On a spraying drone, this part joins a 25 mm landing-leg tube to the underside of a frame corner, and 30,000 are needed a year. From the first corner bolt, with x outboard and y aft, M5 bolts come down through the corner at (0, 0), (0, 23), (-29, 60) and (-45, 60) mm and must find their threads here; the underside isn't quite square to them, but rises 0.6° going inboard; the leg's axis meets the underside at about (-11, 54), leans 7° outboard and 9° aft going down, and the tube starts 18 mm below, with a cross hole for an M4 screw, from inboard to outboard, 50 mm from its end. A web of the corner hangs down outboard of x = 15, so that space stays free for 13 mm below the underside; the battery's side wall stands inboard at x = -36 and its aft wall at y = 42, and it must lift out past this part; a touchdown on one leg with a full tank puts 1 kN along the tube, outdoors and wet.

Two directions that are square to nothing, and four threads in one face, suit a casting. At this volume I die-cast it in A380 and machine only the holes.

A flange 6.5 mm thick lies against the corner and holds the four M5 threads, 1.3 diameters deep. The leg enters a socket 70 mm long, almost three tube diameters, so side loads on the leg don't rock it. The socket is bored to 25.2 mm and ends at a step, where the cored hole narrows to about 22 mm. The tube's end rests on that step: 1 kN on about 100 mm² is 10 MPa, so the cross screw only keeps the leg from dropping out.

A gusset, about 7 mm thick at the flange, ties the two together, and ends about 0.7 mm short of the battery. Flat lands on the socket give the M4 screw a seat on one side and a thread on the other. The outboard edge is cut back at 15° to clear the web.

The part in build123d (millimetres):

```python
"""Rear left leg bracket.

The origin is the centre of the leg tube's upper end: z runs down the leg, x outboard and y forward.
The first corner bolt enters at about (10, 54, -26).
The hinge block is the frame corner; the skid is the bent tube that forms both legs of one side.
"""

from collections import namedtuple
from functools import cache
from math import cos, radians, sin, tan
from build123d import *

CUT, KEEP = Mode.SUBTRACT, Mode.INTERSECT
DRAFT = 1
SEAT_DRAFT = 0.6  # on faces that screws or other pieces bear on
SLOPE = 10
FRAME = Pos(0, -23, 546) * Rot(SLOPE, 0, 0)
TUBE_W = 30
TUBE_H = 50
RAIL_X, FRAME_END = 165, 320
RAIL_OUT = RAIL_X + TUBE_W / 2
CROSS_Y, FRAME_TOP = FRAME_END - TUBE_W / 2, TUBE_H / 2
Arm = namedtuple("Arm", "name end length sweep droop roll cant fold")
FRONT = Arm("front", -1, 750, 30.5, 0, 10.5, 9, 111.6)
REAR = Arm("rear", 1, 721, 36.5, 4, -9, 7, 118.2)
PITCH = {2.5: 0.45, 3: 0.5, 4: 0.7, 5: 0.8, 6: 1, 8: 1.25}
CLEAR = {3: 3.4, 4: 4.5, 5: 5.5, 6: 6.6}
UP = (0, 0, 1)
FLIP = Rot(180, 0, 0)


def lean(height, angle=DRAFT):
    return height * tan(radians(angle))


def polar(radius, angle):
    return radius * cos(radians(angle)), radius * sin(radians(angle))


def point(place, *at):
    return (place * Pos(*at)).position


def way(place, *along):
    return (point(place, *along) - place.position).normalized()


def outline(points, radius=0):
    area = sum(a[0] * b[1] - a[1] * b[0] for a, b in zip(points, [*points[1:], points[0]]))
    with BuildSketch(mode=Mode.PRIVATE) as sketch:
        Polygon(*(points if area > 0 else points[::-1]), align=None)
        if radius:
            fillet(sketch.vertices(), radius)
    return sketch.sketch


def panel(x0, x1, y0, y1, radius=0):
    return outline([(x0, y0), (x1, y0), (x1, y1), (x0, y1)], radius)


def pad(sketch, z0, z1, draft=DRAFT, on=Plane.XY, mode=Mode.ADD, edge=0):
    """Extrudes a sketch from z0 to z1 above a plane; it narrows by the draft on its way, and ends in an edge of that radius."""
    solid = extrude(sketch, abs(z1 - z0), taper=draft, mode=Mode.PRIVATE)
    if edge:
        solid = solid.fillet(edge, solid.faces().sort_by(Axis.Z)[-1].edges())
    add(on.location * Pos(0, 0, z0) * (solid if z1 > z0 else solid.mirror(Plane.XY)), mode=mode)


def block(x0, x1, y0, y1, z0, z1, radius=0, on=Plane.XY, mode=Mode.ADD):
    pad(panel(x0, x1, y0, y1, radius), min(z0, z1), max(z0, z1), 0, on, mode)


def pegs(spots, d, z0, z1, draft=DRAFT, on=Plane.XY, mode=Mode.ADD, edge=0):
    """Round bosses or cored holes, d across at z0, with an edge of that radius at z1."""
    high, solids = abs(z1 - z0), []
    for x, y in spots:
        foot = Plane((x, y, z0), x_dir=(1, 0, 0), z_dir=(0, 0, z1 - z0))
        peg = Solid.make_cone(d / 2, d / 2 - lean(high, draft), high, foot) if draft else Solid.make_cylinder(d / 2, high, foot)
        solids.append(on.location * (peg.fillet(edge, peg.edges().sort_by(Axis(foot.origin, foot.z_dir))[-1:]) if edge else peg))
    add(solids, mode=mode)


def rod(d, z0, z1, at=(0, 0), on=Plane.XY, mode=Mode.ADD):
    pegs([at], d, z0, z1, 0, on, mode)


def spin(profile, radius=0, on=Plane.XY, mode=Mode.ADD):
    """Revolves a profile of (radius, z) about a plane's z axis."""
    add(on.location * revolve(Plane.XZ * outline(profile, radius), Axis.Z, mode=Mode.PRIVATE), mode=mode)


Bore = namedtuple("Bore", "at along d depth tap ream pitch", defaults=(0, False, 0))


def tapped(at, along, size, length, fine=0):
    """A thread of that length, drilled three pitches deeper."""
    pitch = fine or PITCH[size]
    return Bore(at, along, round(size - pitch + 0.001, 1), length + 3 * pitch, size, pitch=pitch)


def predrill(d):
    """The drill that goes before a reamer."""
    return round(d - (0.2 if d <= 13 else 0.5), 1)


def drill(bores):
    for at, along, d, depth, tap, ream, pitch in bores:
        r, thread = d / 2, depth - 3 * pitch
        floor = [(predrill(d) / 2, depth)] * ream + [(r, depth)]
        mouth = [(tap / 2, thread), (tap / 2, -0.5)] if tap else []
        spin([(0, -0.5), (0, depth + lean(floor[0][0], 31)), *floor, (r, thread if tap else -0.5), *mouth], on=Plane(at, z_dir=along), mode=CUT)


PLATE_T = 4.5
BLOCK_BOLTS = [(RAIL_X, 245), (RAIL_X, 268), (136, CROSS_Y), (120, CROSS_Y)]


def corner_place(arm):
    """The frame, turned so that this arm's left corner lies at +x, +y."""
    return FRAME if arm.end > 0 else FRAME * FLIP


def plate_top(x):
    """The drafted outer face of a hinge block's plates."""
    return FRAME_TOP + PLATE_T - lean(RAIL_OUT - x, SEAT_DRAFT)


SKID_D = 25
SKID_BEND = 65
SKID_LEAN = 7.5
SKID_X = 227
SKID_LINE = [(-312, 438), (-368, 118), (-285, -29), (-124, 82), (196, 82), (378, -28.6), (437, 100), (283, 544)]
SOCKET_D, SOCKET_L, SOCKET_SCREW, SOCKET_BORE = 33, 70, 50, SKID_D + 0.2


@cache
def skid_path():
    with BuildLine(mode=Mode.PRIVATE) as line:
        FilletPolyline(*SKID_LINE, radius=SKID_BEND)
    return line.wire()


def skid_place(side):
    u, v = polar(1, SKID_LEAN)
    return Plane((side * SKID_X, 0, SKID_D / 2), x_dir=(0, 1, 0), z_dir=(u, 0, side * v)).location * Pos(0, -skid_path().bounding_box().min.Y)


def leg_in_skid(arm):
    """The leg's upper end: z runs down the leg, x square to the skid's plane."""
    top, knee = map(Vector, SKID_LINE[:2] if arm is FRONT else SKID_LINE[:-3:-1])
    return Plane(top, x_dir=UP, z_dir=knee - top).location


FLANGE_T, GUSSET_ANGLE, BRACKET_GATE = 6.5, {FRONT: 22, REAR: -62}, (111, 305)


def bracket_seat(arm):
    """The underside of the left hinge block, in the leg bracket: x and y as in the frame's corner."""
    return Plane((skid_place(1) * leg_in_skid(arm)).inverse() * corner_place(arm) * Pos(RAIL_OUT, 0, -arm.end * plate_top(RAIL_OUT)) * Rot(0, arm.end * SEAT_DRAFT, 0) * Pos(-RAIL_OUT, 0, 0))


def web_relief(arm, mode):
    """Clears the hinge block's web."""
    deep = {FRONT: 20, REAR: 13}[arm]
    pad(panel(RAIL_OUT - 0.7 - lean(deep, 15), 400, 100, 500), 0, -arm.end * deep, 15, bracket_seat(arm), mode)


def bracket_holes(arm):
    corner = (skid_place(1) * leg_in_skid(arm)).inverse() * corner_place(arm)
    return ([Bore((SOCKET_D / 2 + 2, 0, SOCKET_SCREW), (-1, 0, 0), CLEAR[4], 8), tapped((-SOCKET_D / 2 - 2, 0, SOCKET_SCREW), (1, 0, 0), 4, 8)]
            + [tapped(point(corner, x, y, -arm.end * plate_top(x)), way(corner, 0, 0, -arm.end), 5, FLANGE_T + 2) for x, y in BLOCK_BOLTS])


@cache
def leg_bracket(arm, stock=0):
    seat, above = bracket_seat(arm), -70
    plan = lambda x, y: tuple(point(seat.location, x, y, 0))[:2]
    with BuildPart() as flange:
        pad(outline([plan(x, y) for x, y in ((179, 234), (152, 234), (138, 290), (109, 293), (109, 317), (160, 324), (186, 314), (186, 280))], 6), above, 60)
        x, y = plan(*BRACKET_GATE)
        pad(panel(x - 2.3, x + 2, y - 4.5, y + 4.5), above, 60, SEAT_DRAFT)  # land for the gate
        block(80, 220, 200, 350, 0, -arm.end * FLANGE_T, on=seat, mode=KEEP)
    with BuildPart() as gusset:
        pad(panel(-46, 0, -4.6, 4.6), above, 42)
        pad(outline([(-46, above), (-46, -4), (-15, 42), (0, 42), (0, above)]), -5, 5, 0, Plane.XZ, KEEP)
    with BuildPart() as bracket:
        pegs([(0, 0)], SOCKET_D - 1 + 2 * lean(SOCKET_L - above), above, SOCKET_L)
        land = SOCKET_D / 2 + 2 + lean(SOCKET_SCREW - above, SEAT_DRAFT)
        pad(panel(-land, land, -5.5, 5.5, 2), above, SOCKET_SCREW + 7, SEAT_DRAFT)
        add(gusset.part.rotate(Axis.Z, GUSSET_ANGLE[arm]))
        block(0, 350, 150, 450, 0, arm.end * 120, on=seat, mode=CUT)
        add(flange.part)
        web_relief(arm, CUT)
        pegs([(0, 0)], SKID_D - 0.8, SOCKET_L, -40, 0.8, mode=CUT)
        pegs([(0, 0)], SOCKET_BORE + 1.6, SOCKET_L, SOCKET_L - 3, 30, mode=CUT)  # lead-in
        if not stock:
            rod(SOCKET_BORE, 0, SOCKET_L, mode=CUT)
            drill(bracket_holes(arm))
    return bracket.part


result = leg_bracket(REAR)
```
